Design the lower hull of a small indoor tracked vehicle, 50 a year; it carries everything else. From the middle axle (x rearward), centreline and ground: each side's running gear has four 7.6 mm posts with M3 screws at x ±53, heights 15.7 and 46.7, ending 42 out; spacings scatter by 0.4. A servo bridge sits at height 66.8 on M3 screws at x -8 and 26, 26 out, with 3 mm dowel holes at x 32. The upper shells rest at height 53, the rear one also on M3 screws at x 77.5, 26 out, height 70.6; under them its rear end leaves room only from 20.8 to 31.5 out, beside the battery socket's block. A nose piece closes the front at x -68 (M3, x -63.5, height 40). A 34 mm wide battery enters through the rear face, x 82.5, above height 22.6; its cradle has floor screws at x 34 and 58. The hatch's 6 x 3 magnets meet that face 26 out, height 58. A board on a 30.5 square centres on x -31, height 20. Motor sockets, 9.6 x 7, pass the walls at x 4, height 31.2. A hand puts 50 N on each bridge screw at x -8; the tracks push back 76 out.

The load wants to splay the floor: 50 N x 50 mm = 2.5 N m. I put a sill 5 mm thick across each end, 12.6 high with the floor. Together they see about 9 MPa if solid, along the layers, since the tub is printed in PLA with its floor on the bed. No mould pays at 50 a year.

Walls are 2.4 and the floor 2. Outside ribs, 12 wide, bring the post seats out to the posts and hold nuts pushed in from inside. On each side one seat is a close 7.8 round and one a slot 0.8 longer. The upper two are 8.6, so the scatter can't strain the frame.

Towers on the walls rise to the bridge and the rear shell. Their nuts slide in from the side, under stepped ceilings that the printer can bridge. The front is open for the nose piece. The battery opening is 40 wide and flares outward to guide the pack.

CAD program (build123d, mm):

```python
"""Hull tub."""

import math
from build123d import *

M3_HOLE = 3.4
NUT_POCKET = 5.7
NUT_SLOT_T = 4.4
FIT, LEAD = 0.2, 0.4  # push fit and lead-in chamfer
M3_COARSE, SCATTER = 3.6, 0.4  # ISO 273 coarse, and a seat's added room each way, where the spacings of two prints must meet
WALL = 2
LAYER = 0.2
MAGNET_D, MAGNET_T = 6, 3
PITCH = 13
TEETH = 13
TREAD = 4
STEP = 360 / TEETH
PITCH_R = PITCH / 2 / math.sin(math.radians(STEP / 2))
AXLE_Z = PITCH_R + TREAD
SPIGOT_L = 1
POST_D = 7.6
POST_X = 53
POST_Z = 15.5
POSTS = [(x, z) for x in (-POST_X, POST_X) for z in (-POST_Z, POST_Z)]
SKIRT_Z = 53
HATCH_Y, REAR_X = 31.5, 82.5
DECK_SCREW_Y = 26
MID_SCREW = (-8, 80.2)
REAR_SCREW = (77.5, 73.2)
PAD_T = 2.6
TUB_Y, TUB_WALL, TUB_FRONT, FLOOR_Z = 35, 2.4, -68, 10
TUB_IN, FLOOR_TOP = TUB_Y - TUB_WALL, FLOOR_Z + WALL
RIB_Y, RIB_W, POST_NUT_Y = 43, 12, 38.6
SILL_T, SILL_Z, FRONT_SILL_X = 5, 22.6, -58
TOWER_W, NUT_ROOF, TOWER_HOLE = 10, 2.4, 9.6
BAY_Y, MAGNET_Y, MAGNET_Z = 20, DECK_SCREW_Y, 58
SOCKET_X = 4
SOCKET_W = 9.6
SOCKET_H = 7
NOSE_SCREW = (-63.5, 40)
STIFFENER_SCREWS = (34, 58)
BOARD_HOLES = 30.5
BOARD_X = -31
BOARD_Z = 20
BOARD_SCREWS = [(BOARD_X + i * BOARD_HOLES / 2, j * BOARD_HOLES / 2) for i in (-1, 1) for j in (-1, 1)]
HORN_TOP = 15.2
FOOT_Z = 82.6
HORN_DEPTH = 2.4
PAN_SERVO_Z = FOOT_Z + HORN_DEPTH - HORN_TOP
MOUNT_T, MOUNT_SCREW_X, DOWEL_X, DOWEL_D = 3, 26, 32, 3
MOUNT_Z = PAN_SERVO_Z - MOUNT_T
X, Y, Z = Vector(1, 0, 0), Vector(0, 1, 0), Vector(0, 0, 1)
CUT = Mode.SUBTRACT
FOOT = (Align.CENTER, Align.CENTER, Align.MIN)


def facing(point, way, across=None):
    """A place at point whose z runs along way."""
    way = Vector(way)
    return Location(Plane(point, across or (Y if abs(way.X) > 0.9 else X), way))


def block(xs, ys, zs, mode=Mode.ADD):
    with Locations((sum(xs) / 2, sum(ys) / 2, sum(zs) / 2)):
        Box(*(abs(b - a) for a, b in (xs, ys, zs)), mode=mode)


def boss(point, way, d, length, lead=0, mode=Mode.ADD):
    """A round boss from point along way, with a chamfer at its end."""
    with Locations(facing(point, way)):
        Cylinder(d / 2, length - lead, align=FOOT, mode=mode)
        if lead:
            with Locations((0, 0, length - lead)):
                Cone(d / 2, d / 2 - lead, lead, align=FOOT, mode=mode)


def bore(point, way, d, depth, lead=0):
    """A hole from point along way, with a lead-in at its mouth."""
    with Locations(facing(point, way)):
        Cylinder(d / 2, depth, align=FOOT, mode=CUT)
        if lead:
            Cone(d / 2 + lead, d / 2, lead, align=FOOT, mode=CUT)


def slotted_bore(point, way, along, d, depth, lead=0):
    """A bore that is drawn out both ways along a line, for the scatter of a spacing."""
    with BuildSketch(Plane(facing(point, way, along))) as slot:
        SlotCenterToCenter(2 * SCATTER, d)
    extrude(slot.sketch, amount=depth, mode=CUT)
    if lead:
        with BuildSketch(Plane(facing(point, way, along))) as mouth:
            SlotCenterToCenter(2 * SCATTER, d + 2 * lead)
        extrude(mouth.sketch, amount=lead, taper=45, mode=CUT)


def outline(plane, points, inset=0):
    with BuildSketch(plane) as sketch:
        Polygon(*points, align=None)
        if inset:
            offset(amount=-inset, kind=Kind.INTERSECTION)
    return sketch.sketch


def hexagon(place, flats, tail=0):
    """A hexagon with its corners along x; a tail opens it into a slot toward +x."""
    with BuildSketch(Plane(place)) as sketch:
        RegularPolygon(flats / 2, 6, major_radius=False)
        if tail:
            Rectangle(tail, flats, align=(Align.MIN, Align.CENTER))
    return sketch.sketch


def nut_pocket(place, depth):
    """Room for an M3 nut that goes in along the screw; place is the face that it bears on."""
    extrude(hexagon(place, NUT_POCKET), amount=depth, mode=CUT)


def nut_slot(place, length):
    """Room for an M3 nut that slides in from the side, along the x of place."""
    extrude(hexagon(place, NUT_POCKET, length), amount=NUT_SLOT_T, mode=CUT)


def bridge(point, up, span, hole=M3_HOLE, across=None):
    """Two steps, a layer high each, in the ceiling of a pocket: the printer bridges them round the hole."""
    with Locations(facing(point, up, across)):
        Box(span, hole, LAYER, align=FOOT, mode=CUT)
        Box(hole, hole, 2 * LAYER, align=FOOT, mode=CUT)


def both_sides(half):
    """A whole cross-section from its right half."""
    return half + [(-y, z) for y, z in reversed(half)]


def tower_nuts(x, top):
    return [facing((x, s * DECK_SCREW_Y, top - NUT_ROOF), -Z, -s * Y) for s in (-1, 1)]


REAR_TOP = REAR_SCREW[1] - PAD_T
POST_NUTS = [facing((x, s * POST_NUT_Y, AXLE_Z + z), -s * Y) for s in (-1, 1) for x, z in POSTS]
BOARD_NUTS = [facing((x, y, FLOOR_TOP + NUT_SLOT_T), -Z, math.copysign(1, -y) * Y) for x, y in BOARD_SCREWS]


def towers(x, top, start, end, bottom, outside=TUB_IN):
    """A column on each wall that carries a nut for a screw from above."""
    for side, place in zip((-1, 1), tower_nuts(x, top)):
        block((start, end), (side * (DECK_SCREW_Y - TOWER_W / 2), side * outside), (bottom, top))
        nut_slot(place, TOWER_W)
        bridge(place.position, Z, NUT_POCKET)
        bore((x, side * DECK_SCREW_Y, top), -Z, M3_HOLE, TOWER_HOLE, 0.3)


with BuildPart() as tub:
    block((TUB_FRONT, REAR_X), (-TUB_Y, TUB_Y), (FLOOR_Z, SKIRT_Z))
    block((TUB_FRONT, REAR_X - TUB_WALL), (-TUB_IN, TUB_IN), (FLOOR_TOP, SKIRT_Z), CUT)
    # The battery opening flares outward
    extrude(outline(Plane.XY.offset(SILL_Z), [(x, y) for y, x in both_sides([(BAY_Y, REAR_X - TUB_WALL), (BAY_Y + 1, REAR_X)])]), amount=SKIRT_Z - SILL_Z, dir=Z, mode=CUT)
    # A sill at each end keeps the tracks from splaying the floor under a load
    block((FRONT_SILL_X - SILL_T, FRONT_SILL_X), (-TUB_IN, TUB_IN), (FLOOR_TOP, SILL_Z))
    block((REAR_X - SILL_T, REAR_X), (-TUB_IN, TUB_IN), (FLOOR_TOP, SILL_Z))
    for x in (-POST_X, POST_X):
        for side in (-1, 1):
            block((x - RIB_W / 2, x + RIB_W / 2), (side * TUB_Y, side * RIB_Y), (FLOOR_Z, SKIRT_Z))
    towers(MID_SCREW[0], MOUNT_Z, MID_SCREW[0] - TOWER_W / 2, MID_SCREW[0] + TOWER_W / 2, FLOOR_TOP)
    towers(MOUNT_SCREW_X, MOUNT_Z, MOUNT_SCREW_X - TOWER_W / 2, DOWEL_X + DOWEL_D, FLOOR_TOP)
    towers(REAR_SCREW[0], REAR_TOP, REAR_SCREW[0] - TOWER_W / 2, REAR_X, FLOOR_TOP, HATCH_Y - FIT)
    for side in (-1, 1):
        boss((DOWEL_X, side * DECK_SCREW_Y, MOUNT_Z), Z, DOWEL_D, MOUNT_T - LEAD, LEAD)
        bore((REAR_X, side * MAGNET_Y, MAGNET_Z), -X, MAGNET_D + FIT, MAGNET_T, 0.3)
        with Locations(facing((SOCKET_X, side * TUB_IN, AXLE_Z), side * Y)):
            Box(SOCKET_W + FIT, SOCKET_H + 2 * FIT, TUB_WALL, align=FOOT, mode=CUT)
        bore((NOSE_SCREW[0], side * TUB_Y, NOSE_SCREW[1]), -side * Y, M3_HOLE, TUB_WALL)
    for place in POST_NUTS:
        x, y, z = place.position
        way = Vector(0, -y, 0).normalized()
        nut_pocket(place, POST_NUT_Y - TUB_IN)
        bore((x, -way.Y * RIB_Y, z), way, M3_COARSE, RIB_Y - POST_NUT_Y)
    # Seats for an inner frame's posts: the lower front one locates, the lower rear one is a slot that keeps the frame level, the upper two have room all round
    for side in (-1, 1):
        y, way = side * RIB_Y, -side * Y
        bore((-POST_X, y, AXLE_Z - POST_Z), way, POST_D + FIT, SPIGOT_L, 0.3)
        slotted_bore((POST_X, y, AXLE_Z - POST_Z), way, X, POST_D + FIT, SPIGOT_L, 0.3)
        for x in (-POST_X, POST_X):
            bore((x, y, AXLE_Z + POST_Z), way, POST_D + FIT + 2 * SCATTER, SPIGOT_L, 0.3)
    for place in BOARD_NUTS:
        x, y, z = place.position
        boss((x, y, FLOOR_TOP), Z, TOWER_W, z + 2 - FLOOR_TOP)
        boss((x, y, FLOOR_TOP), Z, 6.6, BOARD_Z - FLOOR_TOP)
        nut_slot(place, TOWER_W / 2)
        bridge(place.position, Z, NUT_POCKET)
        bore((x, y, BOARD_Z), -Z, M3_HOLE, BOARD_Z - FLOOR_Z - WALL / 2)
    for x in STIFFENER_SCREWS:
        bore((x, 0, FLOOR_Z), Z, M3_HOLE, WALL)

result = tub.part
```
